Drips from a wet gel holder must not get between the outer cover of a staining unit and the chamber under it. This seal fills that gap. The two faces are parallel, 1.4 mm apart, and the cover is lowered straight on and screwed down only at its right end, so it can't press hard. Centred on the same point, the cover has a slot with round ends, 143 x 28 mm, and the chamber has a flat top 152 mm wide that starts 19 mm in front of the centre. The opening in that top is 130 mm wide and comes to 14.3 mm in front of the centre. The holder's grip, 142 x 27 mm, slides through many times a day and shouldn't rub on the seal. It meets water, dilute acid, buffer and warm air. We fit 400 a year.

The cover can't press hard, so the seal has to be soft: closed-cell EPDM foam 2 mm thick, as open cells would soak up the drips and let them through, squeezed by 0.6 mm, or 30%, in the 1.4 mm gap. That also takes up some unevenness in the two faces. Solid rubber of that thickness would lift the cover. Even the foam would lift a cover that is held only at its right end: 1750 mm² of band at some 0.03 N/mm² pushes up with about 50 N, and most of the squeeze would be lost at the left end. So I ask the cover's designer for two more M3 screws there, each good for 25 N, through lugs 20 mm wide and 3 mm thick at the foot of the cover's back and front walls. Both screws stand 62 mm left of the seal's centre, one 53 mm behind it and one 52 mm in front. I ask the designer of the metal shelf that carries the chamber for a tapped hole under each, and for a tab under the front lug, 20 mm wide and reaching 24 mm out from the shelf's front edge. That lug reaches under the next cover, so its screw is driven before that cover goes on, and comes out only once that cover is off. I ask the next cover's designer for a notch over the lug, 22 mm wide and 4 mm high, in the lower edge of the wall. The model below draws only the seal.

I cut it flat by laser, which follows the rounded slot without a die. The outside is 152 x 38 mm, the full width of the chamber's top. The inside is 144 x 29 mm, half a millimetre back from the edge of the cover's slot, and up to 0.9 mm at the rounded corners, so the grip slides past plastic and not foam. What remains is a band 4 to 4.5 mm wide at its narrowest. It is glued under the cover, so it comes away with it and leaves the chamber's top free to wipe.

The model, in build123d:

```python
"""Slot gasket."""

from math import radians, tan
from build123d import *

DRAFT = 1
HANDLE = (142, 27)
FOAM = 2
CUT = Mode.SUBTRACT
XY = Plane.XY


def lean(height, angle=DRAFT):
    return abs(height) * tan(radians(angle))


def block(x0, x1, y0, y1, z0, z1, taper=0, r=0, mode=Mode.ADD, plane=XY):
    """A block that narrows by taper on its way from z0 to z1."""
    ends = []
    for z, less in ((z0, 0), (z1, lean(z1 - z0, taper))):
        with BuildSketch(plane.offset(z)) as s, Locations(((x0 + x1) / 2, (y0 + y1) / 2)):
            Rectangle(abs(x1 - x0) - 2 * less, abs(y1 - y0) - 2 * less)
            if r:
                fillet(s.vertices(), r - less)
        ends.append(s.sketch)
    loft(ends, ruled=True, mode=mode)


def pad(at, size, z0, z1, **how):
    block(at[0] - size[0] / 2, at[0] + size[0] / 2, at[1] - size[1] / 2, at[1] + size[1] / 2, z0, z1, **how)


with BuildPart() as p:
    pad((0, 0), (152, 38), 0, FOAM, r=3)
    pad((0, 0), (HANDLE[0] + 2, HANDLE[1] + 2), 0, FOAM, r=HANDLE[1] / 2, mode=CUT)

result = p.part
```
